Near the top of a glass pump cylinder, this ring ends the upward stroke: a sliding stop, 16 mm wide, rises beside the glass and strikes it from below with up to 150 N, at any angle round the ring. Depths are from the cylinder's end: the glass is 32 mm outside and 24 mm inside, with a groove 30.8 mm across from 2.5 to 5 mm; the struck face must lie at 8.5 mm, and a jacket on the glass begins at 9 mm. The stop's inner edge runs at up to 18.0 mm from the axis, a sleeve of 39 mm least bore passes outside, and a 24.1 mm piston is later put in through the ring. It is fitted once, from above, and steamed at 121 °C. 10,000 a year.

Polypropylene is kind to the glass and stretches enough to snap on. Four beads, each 60° long, reach 0.5 mm into the groove. They have ramps below for fitting and square faces above. Passing the 32 mm glass stretches them by 1.04 / 31, or 3.4%, which is easier with the ring warm.

The blow comes from one side. If a single bead took it all, it would bear on 16.5 x 0.5 = 8 mm², about 18 MPa, still below yield.

The ring is 38.4 mm across, so it clears the sleeve by 0.3 mm a side and overlaps the stop by at least 1.2 mm.

A lip over the end of the glass keeps the ring from sliding down. Its bore is 26 mm at the narrowest and lets the piston through. The lip is open above each bead, so a plain two-part mould forms the square faces.

CAD program (FreeCAD, mm):

```python
"""Stop ring. z = 0 is the struck face, 8.5 mm below the end of the glass, and z points up."""

from math import radians, tan

import FreeCAD as App
import Part
from FreeCAD import Vector

NUT_H = 32.5
NUT_LIP = 4
BLOCK_H = 60.5
FLANGE_H = 4
BLOCK_Z = NUT_H - NUT_LIP - FLANGE_H
BORE = 24
GLASS_D = 32
GLASS_L = 157
NOTCH_W = 2.5
NOTCH_DOWN = 5
GLASS_Z = BLOCK_Z + BLOCK_H
ZERO_Z = 226.5
SLIDER_L = 14
STOP_Z = ZERO_Z + SLIDER_L / 2
STOP_D = 38.4
STOP_ROOM = 0.3
STOP_BEADS = 4
STOP_BEAD_ARC = 60
STOP_DEPTH = GLASS_Z + GLASS_L + STOP_ROOM - STOP_Z
STOP_CATCH = GLASS_Z + GLASS_L - NOTCH_DOWN + NOTCH_W - STOP_Z


def turned(*points, arc=360):
    """Revolves an outline of (radius, z) about the Z axis."""
    outline = [Vector(x, 0, z) for x, z in points]
    face = Part.Face(Part.makePolygon(outline + outline[:1]))
    return face.revolve(Vector(0, 0, 0), Vector(0, 0, 1), arc)


def sectors(count, arc, *points):
    """Evenly spaced sectors of an outline of (radius, z), the first from the X axis."""
    sector = turned(*points, arc=arc)
    return [
        sector.rotated(Vector(0, 0, 0), Vector(0, 0, 1), 360 * k / count)
        for k in range(count)
    ]


r, top, catch = GLASS_D / 2 + 0.05, STOP_DEPTH, STOP_CATCH

ring = turned(
    (r + 0.1, 0),
    (STOP_D / 2, 0),
    (STOP_D / 2 - (top + 2) * tan(radians(1)), top + 2),
    (BORE / 2 + 1.5, top + 2),
    (BORE / 2 + 1, top),
    (r, top),
)
beads = sectors(
    STOP_BEADS, STOP_BEAD_ARC,
    (r + 0.3, catch - 2.6), (r + 0.3, catch), (r - 0.57, catch), (r - 0.55, catch - 0.6),
)
openings = sectors(
    STOP_BEADS, STOP_BEAD_ARC,
    (1, catch), (r + 0.1, catch), (r + 0.2, top + 2), (1, top + 2),
)

result = ring.multiFuse(beads).cut(openings).removeSplitter()
Part.show(result)
```
